Please design the small gear of an actuator's intermediate shaft. It takes torque from a wheel fixed on it and drives the output gear, turning on a fixed, hardened 8 mm pin.

Distances run from the front thrust washer. The rear washer is at 20.7 mm. The wheel's hub fills 0 to 10 mm: its bore is 12 mm for the first 4.5 mm, and the other 5.5 mm can be pressed to any shape you need, up to 22 mm across. The output gear's teeth lie from 11.6 to 19.6 mm: 54 teeth, module 1.25, 20°, profile shift -0.4, centres 42.65 mm. The ratio is just under 4:1.

Worst torque is 1.3 N m, either way, at about 850 rpm. It is greased once, for life. Yearly need: 10,000.

Fourteen teeth suit the centres and give 54/14 = 3.86. A shift of +0.4 avoids undercutting and matches the output gear.

The teeth do two jobs. They are 15.5 mm long: 10 mm stand free to drive the output gear, and 5.5 mm sit in a matching pocket in the wheel, which carries the torque without a key. A 12.015 mm spigot, lightly pressed into the wheel's 12 mm bore, centres the two. Its last millimetre is 11.95 mm, so the teeth are already 2 mm into their pocket when the press fit begins.

It is pressed, sintered and hardened, and its pores are filled with oil, which feeds the pin for life. The bore is 8.05 mm. Even with both tooth forces added, about 200 N, the pin sees 200/(8 x 20) = 1.3 MPa. The length of 20 mm leaves 0.7 mm of float.

The part in CadQuery (millimetres):

```python
"""Intermediate pinion. Its oil-filled pores feed the hard support pin.

Here z runs forward from the gear's rear end, against the brief's distances: the spigot's end, at z = 20, faces the front thrust washer.
"""

from math import acos, cos, pi, radians, sin, tan
import cadquery as cq

LAY_PINION = (1.25, 14, 0.4, 1)
PRESSURE_ANGLE = 20
THINNING = 0.05
SLIP = 0.05
LAY_PIN_D = 8
LAY_L = 20
WHEEL_BORE = 12
WHEEL_SEAT_L = 4.5
WHEEL_PRESS = 0.015
LEAD_IN_L = 1
LAY_TEETH_L = LAY_L - WHEEL_SEAT_L


def gear_outline(module, teeth, shift, addendum):
    """Involute teeth with round roots; one tooth points along +x."""
    alpha, pitch_r = radians(PRESSURE_ANGLE), module * teeth / 2
    base_r, tip_r, root_r = pitch_r * cos(alpha), pitch_r + module * (addendum + shift), pitch_r - module * (1.25 - shift)
    thickness = module * (pi / 2 + 2 * shift * tan(alpha)) - THINNING
    foot_r = max(base_r, root_r + 0.25 * module)

    def flank(r, angle, side):
        roll = acos(base_r / r)
        return polar(r, angle + side * (thickness / 2 / pitch_r + tan(alpha) - alpha - tan(roll) + roll))

    def polar(r, angle):
        return r * cos(angle), r * sin(angle)

    radii, step = (foot_r, (foot_r + tip_r) / 2, tip_r), 2 * pi / teeth
    outline = cq.Workplane("XY").moveTo(*flank(foot_r, 0, -1))
    for angle in (i * step for i in range(teeth)):
        rise, fall = ([flank(r, angle, side) for r in radii] for side in (-1, 1))
        outline = (
            outline.threePointArc(rise[1], rise[2])
            .threePointArc(polar(tip_r, angle), fall[2])
            .threePointArc(fall[1], fall[0])
            .threePointArc(polar(root_r, angle + step / 2), flank(foot_r, angle + step, -1))
        )
    return outline.close()


LAY_SPIGOT = [(WHEEL_BORE + WHEEL_PRESS, LAY_TEETH_L, LAY_L - LEAD_IN_L), (WHEEL_BORE - SLIP, LAY_L - LEAD_IN_L, LAY_L)]

pinion = (
    gear_outline(*LAY_PINION)
    .extrude(LAY_TEETH_L)
    .rotate((0, 0, 0), (0, 0, 1), 180 / LAY_PINION[1])
)
for d, start, end in LAY_SPIGOT:
    pinion = pinion.union(cq.Workplane("XY", origin=(0, 0, start)).circle(d / 2).extrude(end - start))

result = pinion.faces("<Z").workplane(origin=(0, 0, 0)).hole(LAY_PIN_D + SLIP)
```
